- Carries one drive wheel of a 9 kg robotic mower, and joins its gear motor to the sealed chassis.
- Datum: chassis pad, z = 0, z outward along the axle.
- Chassis: bore 48 mm; pilot holes for 3.9 mm screws at (±25, ±25) mm; an O-ring 50 x 2 seals here.
- Gearbox, inside: 42 mm body; pilot 16 mm, 2 mm long; four M3 threads on a 35 mm circle, on the x and y axes. Their screws come from outside, each with a bonded seal 5.7 mm across and 1 mm thick under its head.
- Shaft 10 mm, in two bearings 10 x 22 x 6 at z = 4 to 10 and 16 to 22; a circlip to z = 23; a lip seal 10 x 22 x 7 ends at z = 31.
- The wheel's driver begins at z = 32.
- Load: 88 N radially at z = 37.5; 33 N sideways at 100 mm radius; 4.5 N m.
- Outdoors, hosed, wet grass.
- 60,000 a year.

The load hangs outside both bearings, so the outer one sees 88 × 30.5 / 12 = 224 N, and the side pull adds 33 × 100 / 12 = 275 N. A plastic seat would creep under that and let the wheel tilt. Die-cast aluminium holds its fit, and the volume pays for the die.

The plate is 62 mm square and 4 mm thick. A hub with a wall of about 3 mm rises to z = 31 and holds bearings and seal in one straight 22 mm bore. The 16 mm pilot stops at z = 4, which leaves the shoulder for the inner bearing. Pilot and seat are cored undersize, then bored in one set-up, so that shaft and gearbox line up.

Four ribs run from the hub toward the corner screws, where the wheel's tilting moment goes. Behind the plate a drafted spigot, 47.7 mm at its root, centres the flange in the chassis. The O-ring's groove is 1.5 mm deep and squeezes the 2 mm cord by a quarter. Hub, spigot and holes all have draft along z, so the die needs no slides.

The model, in FreeCAD:

```python
"""Motor flange."""

import math

import FreeCAD as App
import Part
from FreeCAD import Vector

DRAFT = 1
SLOPE = math.tan(math.radians(DRAFT))
BIG_CLEAR = 4.3
LEAD = 0.5  # lead-in of the bearing bore
PAD_SCREWS = [(x, y) for x in (25, -25) for y in (25, -25)]
MOTOR_FLANGE = 62
MOTOR_FLANGE_T = 4
BEARING_HUB_H = 31
WHEEL_BEARING = (10, 22, 6)
BEARING_SEAT, GEARBOX_PILOT = WHEEL_BEARING[1] - 0.01, 16  # M7 and H7, bored in one set-up
GEARBOX_PCD = 35


def post(x, y, root, tip, d, slope=SLOPE):
    """A round boss or core from the level root to the level tip, d across at its tip, with draft."""
    h = abs(tip - root)
    return Part.makeCone(d / 2 + slope * h, d / 2, h, Vector(x, y, root), Vector(0, 0, tip - root))


def bore(x, y, z0, z1, d):
    return Part.makeCylinder(d / 2, abs(z1 - z0), Vector(x, y, min(z0, z1)))


def rib(a, b, root, tips, t=1.8, draft=0.6):
    """A rib from a to b, t thick at its tip; tips: the level of its tip at each end."""
    a, b = Vector(*a, 0), Vector(*b, 0)
    along = (b - a).normalize()
    across, lean = along.cross(Vector(0, 0, 1)), draft * SLOPE
    wide = t / 2 + lean * max(abs(z - root) for z in tips)
    ends = []
    for p, way, z in ((a, 1, tips[0]), (b, -1, tips[1])):
        back = lean * abs(z - root)
        foot, top = p + Vector(0, 0, root), p + along * (way * back) + Vector(0, 0, z)
        corners = [foot + across * wide, top + across * (wide - back), top - across * (wide - back), foot - across * wide]
        ends.append(Part.makePolygon(corners + corners[:1]))
    return Part.makeLoft(ends, True, True)


def outline(width, length, radius, z):
    """A rectangle with round corners at the level z."""
    x, y = width / 2 - radius, length / 2 - radius
    arcs = [
        Part.makeCircle(radius, Vector(a * x, b * y, z), Vector(0, 0, 1), start, start + 90)
        for a, b, start in ((1, 1, 0), (-1, 1, 90), (-1, -1, 180), (1, -1, 270))
    ]
    edges = []
    for arc, following in zip(arcs, arcs[1:] + arcs[:1]):
        edges += [arc, Part.makeLine(arc.Vertexes[-1].Point, following.Vertexes[0].Point)]
    return Part.Wire(edges)


def drafted(width, length, radius, root, tip, angle=DRAFT):
    """The outline drawn from the level root to the level tip, toward which it narrows."""
    less = abs(tip - root) * math.tan(math.radians(angle))
    ends = [outline(width, length, radius, root), outline(width - 2 * less, length - 2 * less, radius - less, tip)]
    return Part.makeLoft(ends, True, True)


def around(radius, count, start=0.0):
    return [(radius * math.cos(math.radians(start + 360 * k / count)), radius * math.sin(math.radians(start + 360 * k / count))) for k in range(count)]


def turned(*corners):
    """A body of revolution about z from its section: corners (r, z)."""
    points = [Vector(r, 0, z) for r, z in corners]
    section = Part.Face(Part.makePolygon(points + points[:1]))
    return section.revolve(Vector(0, 0, 0), Vector(0, 0, 1), 360)


def lead_in(x, y, mouth, way, d):
    """The chamfer at the mouth of a round hole that runs on upward (way 1) or downward (-1)."""
    return post(x, y, mouth, mouth + way * (LEAD + 0.1), d - 0.2, 1)


machined = True

t = MOTOR_FLANGE_T
plate = drafted(MOTOR_FLANGE, MOTOR_FLANGE, 6, 0, t, angle=3)
hub = Part.makeCone(14.5, 13.8, BEARING_HUB_H - t, Vector(0, 0, t))
hub = hub.makeFillet(0.8, [e for e in hub.Edges if abs(e.CenterOfMass.z - BEARING_HUB_H) < 0.01])
spigot = turned((21.2, 0), (21.6, -4), (23.2, -4), (23.7, -3), (23.85, 0))
ribs = [rib(a, b, t - 1, (t + 17, t + 1), 1.6, 2.6) for a, b in zip(around(13, 4, 45), around(29, 4, 45))]
flange = plate.multiFuse([hub, spigot] + ribs).removeSplitter()

flange = flange.cut(turned((24.6, 0), (27.4, 0), (27.3, 1.5), (24.7, 1.5)))  # O-ring 50 x 2
# as cored
for core in (
    post(0, 0, 0, t, GEARBOX_PILOT - 0.9, 2 * SLOPE),
    post(0, 0, 0, 1.2, GEARBOX_PILOT - 1.4, 1),
    post(0, 0, BEARING_HUB_H, t, BEARING_SEAT - 1.6, 1.2 * SLOPE),
):
    flange = flange.cut(core)
if machined:
    for tool in (
        bore(0, 0, 0, t, GEARBOX_PILOT),
        bore(0, 0, t, BEARING_HUB_H, BEARING_SEAT),
        lead_in(0, 0, BEARING_HUB_H, -1, BEARING_SEAT),
    ):
        flange = flange.cut(tool)
holes = [post(x, y, 0, t, BIG_CLEAR, 2 * SLOPE) for x, y in PAD_SCREWS]
holes += [post(x, y, 0, t, 3.2, 2 * SLOPE) for x, y in around(GEARBOX_PCD / 2, 4)]
flange = flange.cut(holes)

result = flange.removeSplitter()
Part.show(result)
```
